One of two side walls of the tilting cradle that carries a massage chair's rollers. Positions are given from the cradle's pivot, a 12 mm hexagon bar that must turn with it: first toward the head, then toward the sitter.
- Kneading shaft, 12 mm hexagon, at 94, 25, passing through in a spacer of 17 mm outside diameter that turns with it, with its gear motor held by four M5 screws on a 40 mm square round it.
- Tapping shaft at 152, -28, in a flanged bearing of 24 mm outside diameter and 5 mm width.
- Tapping motor, 42 mm across, passing through at 68, -28 and shifting by 1 mm each way.
- M4 sensor at 94, 3.

Drawn in, the cradle must rest on the edge of a 4 mm wall at 230 to 234, 46. A circuit board stands beside that wall on the pivot's side, just as high. A leaning sitter puts 600 N on this rest. 1,500 a year.

All the shafts are parallel, so one flat plate can hold everything: 5 mm S355, laser-cut and zinc plated. Only the bearing seat is reamed and the sensor's hole tapped. At 5 mm the plate is as wide as the bearing.

The outline runs like a belt round pivot, kneading shaft and tapping shaft. A hexagon hole of 12.1 mm locks the plate to its bar. The tapping motor gets a 46 mm cut, open at the lower edge, which leaves 1 mm when the motor is shifted for the belt.

A nose reaches over the wall to form the rest. Its underside steps up by 4 mm behind the contact, to clear the board. There it is 12 mm deep: 600 N x 38 mm over 120 mm³ gives 190 MPa, little more than half of what S355 bears. Rounded inner corners lead that load into the plate.

CAD program (CadQuery, mm):

```python
"""Cradle cheek. x runs away from the head and y toward the sitter; the pivot lies at (AXLE_Y, 0), so that the origin is 94 from it toward the head."""

import math
import cadquery as cq

MODULE = 2
PINION_TEETH = 18
RACK_R = 790
AXLE_R, AXLE_HALF = RACK_R - MODULE * PINION_TEETH / 2, 7
AXLE_Y = AXLE_R * math.sin(math.radians(AXLE_HALF))
HEX = 12
HEX_PLAY = 0.1
CHASSIS_T = 4
CHASSIS_END = -140
CHASSIS_TOP = 46
CHEEK_T = 5
CHEEK_R, NOSE_L, NOSE_RELIEF = 37, 40, 4  # drawn in, the cradle rests by its cheeks' noses on the chassis' end wall, which then bears the sitter
KNEAD_AT = (0, 25)
TAP_AT = (-58, -28)
TAP_MOTOR_AT = (26, -28)
TAP_MOTOR_D = 42
BELT_SETTING = 2
WIDTH_SENSOR_AT = (0, 3)
LARGE_GEAR_MOTOR = dict(holes=40)


def neighbours(points):
    return zip(points[-1:] + points[:-1], points, points[1:] + points[:1])


def sin(degrees):
    return math.sin(math.radians(degrees))


def cos(degrees):
    return math.cos(math.radians(degrees))


def belted(circles):
    """The outline that a belt takes round circles (u, v, radius), given anticlockwise."""
    turns = [math.degrees(math.atan2(b[1] - p[1], b[0] - p[0]) - math.acos((p[2] - b[2]) / math.dist(p[:2], b[:2]))) for _, p, b in neighbours(circles)]
    rim = lambda c, turn: (c[0] + c[2] * cos(turn), c[1] + c[2] * sin(turn))
    outline = cq.Workplane("XY").moveTo(*rim(circles[0], turns[-1]))
    for (_, p, b), (before, after, _) in zip(neighbours(circles), neighbours(turns)):
        outline = outline.threePointArc(rim(p, before + (after - before) % 360 / 2), rim(p, after)).lineTo(*rim(b, after))
    return outline.close()


# Its nose reaches over the board.
tip, heel, under, top = CHASSIS_END - 4, CHASSIS_END + CHASSIS_T + 2, CHASSIS_TOP + NOSE_RELIEF, KNEAD_AT[1] + CHEEK_R
nose = (
    cq.Workplane("XY")
    .polyline([(KNEAD_AT[0], top), (tip, top), (tip, CHASSIS_TOP), (heel, CHASSIS_TOP), (heel + NOSE_RELIEF, under), (CHASSIS_END + NOSE_L, under), TAP_AT])
    .close()
    .extrude(CHEEK_T)
)
for x, y, r in [(tip, top, 6), (tip, CHASSIS_TOP, 2), (heel + NOSE_RELIEF, under, 4), (CHASSIS_END + NOSE_L, under, 20)]:
    nose = nose.edges("|Z").edges(cq.selectors.NearestToPointSelector((x, y, CHEEK_T / 2))).fillet(r)

motor_holes = (
    cq.Workplane("XY", origin=(*KNEAD_AT, 0))
    .rarray(LARGE_GEAR_MOTOR["holes"], LARGE_GEAR_MOTOR["holes"], 2, 2)
    .circle(5.5 / 2)
    .extrude(CHEEK_T)
)

side = (
    belted([(AXLE_Y, 0, 17), (*KNEAD_AT, CHEEK_R), (*TAP_AT, 20)])
    .extrude(CHEEK_T)
    .union(nose)
    .cut(motor_holes)
    .pushPoints([KNEAD_AT]).circle(20 / 2).cutBlind(CHEEK_T)
    .pushPoints([TAP_AT]).circle(24 / 2).cutBlind(CHEEK_T)
    .pushPoints([(AXLE_Y, 0)]).polygon(6, 2 * (HEX + HEX_PLAY) / 3 ** 0.5).cutBlind(CHEEK_T)
    .pushPoints([TAP_MOTOR_AT]).circle(TAP_MOTOR_D / 2 + BELT_SETTING).cutBlind(CHEEK_T)
    .pushPoints([WIDTH_SENSOR_AT]).circle(4 / 2).cutBlind(CHEEK_T)
)

result = side
```
